Where tool lines leave a robot's forearm, a cuff joins a fixed guide tube to a flexible conduit. It sits in a bulkhead 16 mm thick, whose rear face is the datum, and turns with it through ±190° round the tube. The bulkhead has a 53 mm bore with a shoulder face 2 mm in, and 10 mm holes on a 72 mm circle that the cuff must close against dust with a 3 mm foam ring. Two M6 set screws point at the axis 9 mm ahead of the datum, 56° above and below the horizontal. The plastic tube, 30 mm across with a 1.5 mm wall, has a flat 2 mm deep and, in its underside, a plugged flute 9 mm wide and 10 mm deep. It ends 15 mm ahead and must not creep forward. The corrugated conduit is 47 mm outside. A cable drum ends 5.5 mm behind the datum, and the cuff comes in from there through a window of 58 × 102 mm. Output is 1,000 a year.

Apart from two drilled pockets it is round about one axis, so I turn it from 6061 bar. The bore rubs on a plastic tube for the robot's whole life, and hard anodising gives it a skin that resists wear.

A 90 mm flange covers the holes, which reach out to 82 mm. It is 3 mm thick, and a 60 mm step rests on the shoulder face. This holds the flange 2 mm off the bulkhead, so the foam is squeezed from 3 to 2 mm however hard the screws are set. The flange then clears the drum by 0.5 mm.

The tube runs in a 30.5 mm bore, and a 26 mm lip ahead of its end keeps it in place and covers the round of its edge from the lines. The lip misses the edge at the flat, where the wall stands up to 1.5 mm inside it, and over the flute, where the wall stands up to 9.5 mm inside it. There the tube's end must be rounded by 0.5 mm before the lines are drawn in. In front, the bore widens to a 47 mm groove behind a 1.5 mm rib, which snaps into a corrugation.

The set screws enter two pockets 3 mm deep, so the cuff can neither turn nor pull out.

The part in CadQuery (millimetres):

```python
"""Forearm cuff.

z = 0 is the rear face of its flange, 5 mm behind the bulkhead's rear face; z points forward and x is horizontal.
BULKHEAD and GUIDE_TUBE_ENDS count from the elbow's axis.
"""

import math
import cadquery as cq

SPOT = 2  # depth of a spot face
LEAD = 0.5  # lead-in chamfer
PLAY = 0.04  # off the diameter of a pilot
GUIDE_TUBE = 30
GUIDE_TUBE_ENDS = (-42, 350)
GUIDE_PLAY = 0.5
GUIDE_END_PLAY = 0.5
GUIDE_LIP = 26
BULKHEAD = (335, 351)
CUFF_SCREW_ANGLE, CUFF_POCKET = 2.5 * 360 / 16, 3  # two set screws, each square across one of the bulkhead's 10 mm holes, enter pockets in the cuff
FORE_CUFF_FLANGE = 90
FORE_CUFF_SHOULDER = 60
CUFF_GASKET_GAP = 2
CONDUIT, CUFF, CUFF_L = 47, 53, 20
CUFF_RIB, CUFF_FLANGE_T = 1.5, 3  # the rib enters a corrugation

CUFF_SCREW_X = (sum(BULKHEAD) + SPOT) / 2
FORE_CUFF_X = BULKHEAD[0] - CUFF_GASKET_GAP - CUFF_FLANGE_T
FORE_CUFF_LIP = GUIDE_TUBE_ENDS[1] + GUIDE_END_PLAY - FORE_CUFF_X

length = FORE_CUFF_LIP + CUFF_L - 3
shoulder_z = BULKHEAD[0] + SPOT - FORE_CUFF_X
flange_r = FORE_CUFF_FLANGE / 2
shoulder_r = FORE_CUFF_SHOULDER / 2
pilot_r = CUFF / 2 - PLAY
guide_r = (GUIDE_TUBE + GUIDE_PLAY) / 2
lip_r = GUIDE_LIP / 2
rib_r = CONDUIT / 2 - CUFF_RIB

outer = [
    (flange_r - LEAD, 0),
    (flange_r, LEAD),
    (flange_r, CUFF_FLANGE_T - LEAD),
    (flange_r - LEAD, CUFF_FLANGE_T),
    (shoulder_r, CUFF_FLANGE_T),
    (shoulder_r, shoulder_z - LEAD),
    (shoulder_r - LEAD, shoulder_z),
    (pilot_r, shoulder_z),
    (pilot_r, length - LEAD),
    (pilot_r - LEAD, length),
]
# The bore, from the front back, with the groove behind the rib
inner = [
    (rib_r + LEAD, length),
    (rib_r, length - LEAD),
    (rib_r, length - CUFF_RIB),
    (CONDUIT / 2, length - CUFF_RIB),
    (CONDUIT / 2, FORE_CUFF_LIP + 2),
    (lip_r + LEAD, FORE_CUFF_LIP + 2),
    (lip_r, FORE_CUFF_LIP + 2 - LEAD),
    (lip_r, FORE_CUFF_LIP + LEAD),
    (lip_r + LEAD, FORE_CUFF_LIP),
    (guide_r, FORE_CUFF_LIP),
    (guide_r, LEAD),
    (guide_r + LEAD, 0),
]
cuff = cq.Workplane("XZ").polyline(outer + inner).close().revolve(360, (0, 0), (0, 1))

# Set screw pockets, with the drill's 118 degree point
pocket_r = 6.1 / 2
pocket_z = CUFF_SCREW_X - FORE_CUFF_X
pocket_floor = CUFF / 2 - CUFF_POCKET
pocket = (
    cq.Workplane("XZ")
    .polyline([
        (CUFF / 2, pocket_z),
        (CUFF / 2, pocket_z + pocket_r),
        (pocket_floor, pocket_z + pocket_r),
        (pocket_floor - pocket_r / math.tan(math.radians(118 / 2)), pocket_z),
    ])
    .close()
    .revolve(360, (0, pocket_z), (1, pocket_z))
)
for way in (1, -1):
    cuff = cuff.cut(pocket.rotate((0, 0, 0), (0, 0, 1), way * CUFF_SCREW_ANGLE))

result = cuff
```
